Blockages in a vacuum's inlet pipe are cleared through a short upright branch under the lid. Design its stopper.

The branch is an ABS pipe with a bore of 28 mm at its open end, narrowing slightly downward, and about 33 mm across outside. The air inside is below room pressure, by up to 12 kPa. A leak here costs suction at the brush. The lowest thing hanging under the closed lid is 23 mm above the pipe's end. A plate with a 48 mm wide notch surrounds it, so only a finger and thumb get in. A cleaner must be able to pull the stopper with the fan off, and push it back without looking. Grit is likely. 2,000 a year.

Suction pulls this stopper inward: 12 kPa on a 28 mm bore is 7.4 N. A flange on the pipe's end therefore seals better the harder the fan works, and the plug needs only a light grip of its own.

I mould it in EPDM, which seals over grit and needs no thread or clip. The flange is 34 mm across and 2.5 thick, so it covers the pipe's rim. Below it a hollow skirt reaches 9 mm down. The skirt is 0.3 mm a side larger than the bore and about 3 mm thick, so it yields when pushed in. Its last 2 mm taper to 26.4 mm, which finds the hole by feel.

A knob 6 mm across rises to 12 mm above the pipe's end. A finger and thumb can pinch it inside the notch, and it stays 11 mm under the lid's parts.

CAD program (CadQuery, mm):

```python
"""Elbow plug. Its flange lies on z = 0, where the suction holds it too; a finger and thumb draw it by its knob."""

import cadquery as cq

THIN_WALL = 2.5
CLEAN_OUT_D = 28


def turned(profile):
    """A profile of (radius, z) revolved about z; a third number rounds that corner."""
    points = [corner[:2] for corner in profile]
    section = cq.Sketch().polygon(points + points[:1])
    for r, z, blend in (corner for corner in profile if len(corner) == 3):
        section = section.vertices(cq.selectors.NearestToPointSelector((r, z, 0))).fillet(blend).reset()
    return cq.Workplane("XZ").placeSketch(section).revolve(360, (0, 0, 0), (0, 1, 0))


PLUG_BEAD = (CLEAN_OUT_D / 2 + 0.3, -7)  # radius and height

r = CLEAN_OUT_D / 2

result = turned([(0, 0), (r - 2.7, 0), (r - 2.5, -9), (r - 0.8, -9), PLUG_BEAD, (PLUG_BEAD[0], 0), (r + 3, 0), (r + 3, THIN_WALL), (3, THIN_WALL, 1), (2.7, 12, 1), (0, 12)])
```
